- Covers the gap between the front of a laser cutter's base and its cutting bed. The operator loads loose sheets across it by hand.
- Datum: base front face (y = 0, positive to the rear), machine's middle (x = 0), floor.
- It lies on frame tubes with flat tops at 725 mm: one at y 8 to 36, one at y 96 to 124, and one along each side at x 798 to 826.
- Behind it the bed's rim begins at y = 104. Screw heads in the rim reach forward to y = 96.7, with their undersides at 729.7 mm.
- Yearly need: 80.
- The operator may lean on its front edge, 200 N over a hand's width of 100 mm, and brushes against that edge while loading.
- Sparks and grit land on it, but cutting starts only at y = 107.

The operator leans on this cover, so its front edge matters most. I cut it from 2 mm DC01 and fold the front down into a 13 mm lip. The hand then meets a 4 mm outer radius instead of a cut edge.

The sheet runs from 25 mm in front of the base to y = 103.5, which leaves 0.5 mm to the rim. Its top is at 727 mm, 2.7 mm under the screw heads. At 1616 mm wide it also lands 10 mm onto the flat of each side tube, so both ends are supported.

The front edge overhangs the flat of the first tube by 33 mm. Ignoring the lip, 200 x 33 / (100 x 2² / 6) = 99 MPa, which this steel stands.

One laser cut and one bend need no press tool. The apron is welded to the tubes and powder coated with them; the cutting beam stays behind it. 
I leave the sheet whole, since nothing has to pass through it. Fingers and the corners of sheets would catch on the cut edges of an opening, and near the left end sparks and grit would fall through onto the cables of the left front door's switch and of the base's two stop buttons. An opening of 95 x 82 mm there, from y = 10 to 92, would also leave only 2 mm of sheet on the first tube's flat, and the sum above would not hold. With the sheet whole, it holds over the full width.

The part in OpenSCAD (millimetres):

```openscad
// Apron. z = 0 is the flat tops of the frame tubes, 725 above the floor; x and y are the brief's.

$fn = 96;

SKIN = 2;
BED_Y = 110;
RIM_T = 6;
APRON_W = 1616;
APRON_OUT = 25;
APRON_LIP = 13;

function arc(c, r, from, to, n = $fn / 4) =
    [for (i = [0 : n]) let (a = from + (to - from) * i / n) c + r * [cos(a), sin(a)]];

// The section of a sheet of thickness t, its top at y = top, that runs from x = back
// to x = front and bends down there by lip, at an inner radius of r.
module bent(back, front, top, lip, t, r) {
    c = [front + t + r, top - t - r];
    polygon(concat(
        [[back, top]],
        arc(c, r + t, 90, 180),
        [[front, top - lip], [front + t, top - lip]],
        arc(c, r, 180, 90),
        [[back, top - t]]
    ));
}

rotate([90, 0, 90])
    linear_extrude(height = APRON_W, center = true)
        bent(BED_Y - RIM_T - 0.5, -APRON_OUT, SKIN, APRON_LIP, SKIN, SKIN);
```
